Design the hollow output gear of a robot's last axis. Heights run up from the lower face of its bearing.

- Pinion: module 1, 16 teeth, shifted +0.3, 45.5 off axis, heights 22 to 31.5.
- Bearing: 70 × 86 × 8, heights 0 to 8. The gear and the tool flange below clamp its inner ring.
- Tool flange: 48 spigot, 3 high; six M4 screws on a 55 circle; a 3 mm dowel on that circle, 15° clockwise from a screw, seen from above.
- Seal lip: 50 across, heights 34 to 39.
- Cable liner: 42.85 across, with a 47.6 collar at heights 3.1 to 5.4.
- Room: 80.5 across up to height 14, then 91; a fixed plate over the pinion at 32.

Peak torque is 11 N m, at 427°/s in grease. In a snag the motor can put 40 N m on the gear. Teeth can't be ground after hardening. 600 a year.

Gear, seal surface and bearing journal share one axis, so they are one piece of 16MnCr5. It is turned, hobbed and case-hardened on teeth and neck. Neck, journal and flange pilot are then ground.

At 45.5 centres, module 1 gives 75 teeth. A shift of −0.3 answers the pinion's +0.3. The rim is 8 wide, at heights 22.5 to 30.5, within the pinion's length. It carries 11 / 0.0375 = 293 N, and 40 / 0.0375 = 1,067 N in a snag. With a factor of 4 for the tooth's form and notch, the snag loads the roots with 4 × 1,067 / (8 × 1) = 533 MPa, about half of what breaks them. The teeth are thinned by 0.06, because they stay as hardened.

Under the rim a 50 mm waist, 12.5 long, lets the hob run out. A 74 collar bears on the bearing's ring. The 70 journal ends 0.2 short of the bearing's face, so the flange's screws clamp the ring and not the gear.

The bore is 43, opened to 48 at the foot for spigot and liner collar. Sixteen 7 mm holes lighten the web.

CAD program (CadQuery, mm):

```python
"""Flange wheel. Z points up; its zero is the wrist centre, 104 above the bearing's lower face."""

import math
import cadquery as cq

TORCH_TURN = 45
LEAD = 0.5  # lead-in of seats and spigots
CLAMP_GAP = 0.2  # between two parts that clamp a bearing ring
POINT_140 = 0.182


def polar(radius, angle):
    return radius * math.cos(math.radians(angle)), radius * math.sin(math.radians(angle))


def cylinder(diameter, bottom, top):
    return cq.Workplane("XY", origin=(0, 0, bottom)).circle(diameter / 2).extrude(top - bottom)


DOWEL_PRESS = 0.02
DOWEL_3 = (3, 10, 6)  # diameter, length, sunk


def dowel_seat(pin, at, press=DOWEL_PRESS):
    """Cutter of a reamed blind hole, upwards from its mouth; a reamer needs a smaller and deeper hole."""
    diameter, _, sunk = pin
    d, depth = diameter - press, sunk + 1
    core, deep = round(d - 0.2, 1), depth + 1
    point = cq.Solid.makeCone(core / 2, 0, POINT_140 * core, cq.Vector(0, 0, deep))
    return cylinder(d, 0, depth).union(cylinder(core, 0, deep)).union(cq.Workplane(obj=point)).translate(at)


SPUR_6 = (1, 75, 0.06, -0.3)  # module, teeth, backlash, shift
FLANGE_BEARING = (70, 86, 8)
SEAL_NECK = (50, 62, 5)


def tooth_flank(module, teeth, backlash, shift=0):
    """Radius and half angle along an involute flank, from root to tip."""
    pitch = module * teeth / 2
    base = pitch * math.cos(math.radians(20))
    roll = lambda r: math.tan(t := math.acos(min(base / r, 1))) - t
    radii = [pitch + module * (k + shift) for k in (-1.25, -0.8, -0.4, 0, 0.5, 1)]
    thickness = module * (math.pi / 2 + 2 * shift * math.tan(math.radians(20))) - backlash
    return [(r, thickness / (2 * pitch) + roll(pitch) - roll(r)) for r in radii]


def spur_teeth(size, bottom, width, start=0):
    flank, teeth = tooth_flank(*size), size[1]
    root, tip = flank[0][0], flank[-1][0]
    gear = cq.Workplane("XY", origin=(0, 0, bottom))
    for k in range(teeth):
        middle = start + 360 * k / teeth
        rising, falling = ([polar(r, middle + side * math.degrees(half)) for r, half in flank] for side in (-1, 1))
        following = polar(root, middle + 360 / teeth - math.degrees(flank[0][1]))
        gear = (
            gear.spline(rising)
            .threePointArc(polar(tip, middle), falling[-1])
            .spline(falling[::-1])
            .threePointArc(polar(root, middle + 180 / teeth), following)
        )
    return gear.close().extrude(width)


FLANGE_BORE = 43
FLANGE_PCD = 55
FLANGE_PILOT = 48
FLANGE_COLLAR = 74
BEARING_TOP = -96
BEARING_FOOT = -104
NECK_TOP = -63
SPUR_6_TEETH = (-81.5, -73.5)
SPUR_6_WIDTH = SPUR_6_TEETH[1] - SPUR_6_TEETH[0]
SPUR_6_END, LINER_SEAT, COLLAR_TOP = BEARING_FOOT + CLAMP_GAP, BEARING_FOOT + 5.5, BEARING_TOP + 2

gear = spur_teeth(SPUR_6, SPUR_6_TEETH[0], SPUR_6_WIDTH, 180 / SPUR_6[1] - 90 - TORCH_TURN)
neck = cylinder(SEAL_NECK[0], COLLAR_TOP, NECK_TOP).faces(">Z").edges().chamfer(1)
collar = cylinder(FLANGE_COLLAR, BEARING_TOP, COLLAR_TOP)
foot = cylinder(FLANGE_BEARING[0], SPUR_6_END, BEARING_TOP).faces("<Z").edges().chamfer(LEAD)

wheel = (
    foot.union(collar)
    .union(neck)
    .union(gear)
    .faces("<Z")
    .workplane(origin=(0, 0, 0))
    .cboreHole(FLANGE_BORE, FLANGE_PILOT, LINER_SEAT - SPUR_6_END)
    .faces(">Z")
    .edges(cq.selectors.RadiusNthSelector(0))
    .chamfer(1)
    .faces("<Z")
    .edges(cq.selectors.RadiusNthSelector(0))
    .chamfer(0.3)
)

threads = (
    cq.Workplane("XY", origin=(0, 0, SPUR_6_END))
    .polarArray(FLANGE_PCD / 2, 30, 360, 6)
    .circle(4 / 2)
    .extrude(COLLAR_TOP - SPUR_6_END)
)
web_holes = (  # they lighten it
    cq.Workplane("XY", origin=(0, 0, SPUR_6_TEETH[0]))
    .polarArray(60 / 2, 0, 360, 16)
    .circle(7 / 2)
    .extrude(SPUR_6_WIDTH)
)
dowel = dowel_seat(DOWEL_3, (*polar(FLANGE_PCD / 2, 15), SPUR_6_END))

result = wheel.cut(threads).cut(dowel).cut(web_holes)
```
